- Two a year, for the rear of a small carrier's bolted frame. It ties two long rails to two posts and carries a mud flap.
- Datum: the car's middle plane, y across.
- Below: a 2 mm deck sheet on posts at y = ±28, each post taking an M5 screw from above through the deck.
- Above: rails 15 mm wide at y = ±172.5, each held by a vertical M4 through bolt. The gap from the deck's top face to the rail underside is 15 mm.
- Behind: a flap held by four horizontal M4 screws at y = ±70 and ±140, at mid-height.
- When people lift the loaded car by its rails, each rail pulls up with as much as 80 N.
- Bolts clamp with up to 3 kN. Crush sleeves of 8 mm diameter are in stock.
- Outdoors, in rain.

The 15 mm gap sets the height, so I take 15 × 15 × 1.5 square tube in 6063. It is sawn to 360 mm, flush with the rails' outer faces, and drilled in a jig.

A rail pulls 144.5 mm outside its post, which makes 80 × 144.5 = 11.6 N m. At the post's hole about 195 mm³ of section modulus is left, so the stress is 59 MPa. Tube is enough there.

A 1.5 mm wall would dish under 3 kN. Each of the eight bolt holes is therefore opened to 8.1 mm in one wall for a sleeve, and drilled to plain clearance in the other, where the sleeve stands: 5.5 mm for M5 and 4.5 mm for M4. The sleeves enter from above for posts and rails, and from behind for the flap.

The part in OpenSCAD (millimetres):

```openscad
// Tail member.
//
// It lies along x here, which is the car's y; +y points to the rear and z up. The origin is in the middle of the tube.

$fn = 96;

TUBE = 15;
TUBE_WALL = 1.5;
SLEEVE_HOLE = 8.1;
RAIL_Y = 172.5;
FRAME_W = 2 * RAIL_Y + TUBE;
POST_Y = 28;
FLAP_SCREW_Y = [-140, -70, 70, 140];
CLEAR_M4 = 4.5;
CLEAR_M5 = 5.5;
eps = 0.1;

// A clearance hole through both walls, widened for the sleeve in the +z wall.
module bolt_hole(clear) {
    cylinder(d = clear, h = TUBE + 2 * eps, center = true);
    cylinder(d = SLEEVE_HOLE, h = TUBE / 2 + eps);
}

module section() {
    rotate([90, 0, 90])
        linear_extrude(FRAME_W, center = true)
            difference() {
                square(TUBE, center = true);
                square(TUBE - 2 * TUBE_WALL, center = true);
            }
}

difference() {
    section();
    for (s = [1, -1]) {
        translate([s * POST_Y, 0, 0]) bolt_hole(CLEAR_M5);
        translate([s * RAIL_Y, 0, 0]) bolt_hole(CLEAR_M4);
    }
    for (x = FLAP_SCREW_Y)
        translate([x, 0, 0]) rotate([-90, 0, 0]) bolt_hole(CLEAR_M4);
}
```
